A tray stacker stands on two welded side frames. Low down in each, one member ties the front leg to the rear leg.
- The legs are 50.8 mm square steel tube, and their facing walls are 711.2 mm apart.
- The member lies in line with the legs, flush with them inside and outside, because a flat panel covers the frame.
- On one frame a steel plate carrying 25 kg of gearmotors is welded along the member's top for 390 mm. A second rail above shares that load.
- Nothing is screwed to the member.
- The legs close both of its ends.
- The whole machine must stay under 500 kg, so spare weight counts.
- 60 a year.

The member has to fill a 711.2 mm gap flush with 50.8 mm legs, so it is the same square tube in S235, sawn straight at both ends and welded in.

The wall is the free choice. No threaded insert needs a thick one, so I take 2.4 mm. If the rail carried all 25 kg at mid-span with free ends, the moment would be 245 N × 711 / 4 = 44 N·m. Over a section modulus of about 6,800 mm³ that is 6 MPa. A 3.2 mm wall would add about 0.8 kg for nothing.

The end welds seal the tube. A 4.5 mm hole, 60 mm from one end, lets the heated air out as the last weld closes.

The part in CadQuery (millimetres):

```python
"""Lower rail. x runs along its axis from one end and y points up, so the vent is in the underside."""

import cadquery as cq

TUBE, TUBE_R = 50.8, 5
LIGHT_WALL = 2.4  # of the tubes that take no rivet nuts and little load
HALF = TUBE / 2
LEG_X = 381
VENT = 4.5

length = 2 * LEG_X - TUBE
bore = TUBE - 2 * LIGHT_WALL

lower_rail = (
    cq.Workplane("XY")
    .box(length, TUBE, TUBE, centered=(False, True, True))
    .edges("|X")
    .fillet(TUBE_R)
    .cut(
        cq.Workplane("XY")
        .box(length, bore, bore, centered=(False, True, True))
        .edges("|X")
        .fillet(TUBE_R - LIGHT_WALL)
    )
)

vent = cq.Workplane("XZ", origin=(60, -HALF, 0)).circle(VENT / 2).extrude(-2 * LIGHT_WALL)

result = lower_rail.cut(vent)
```
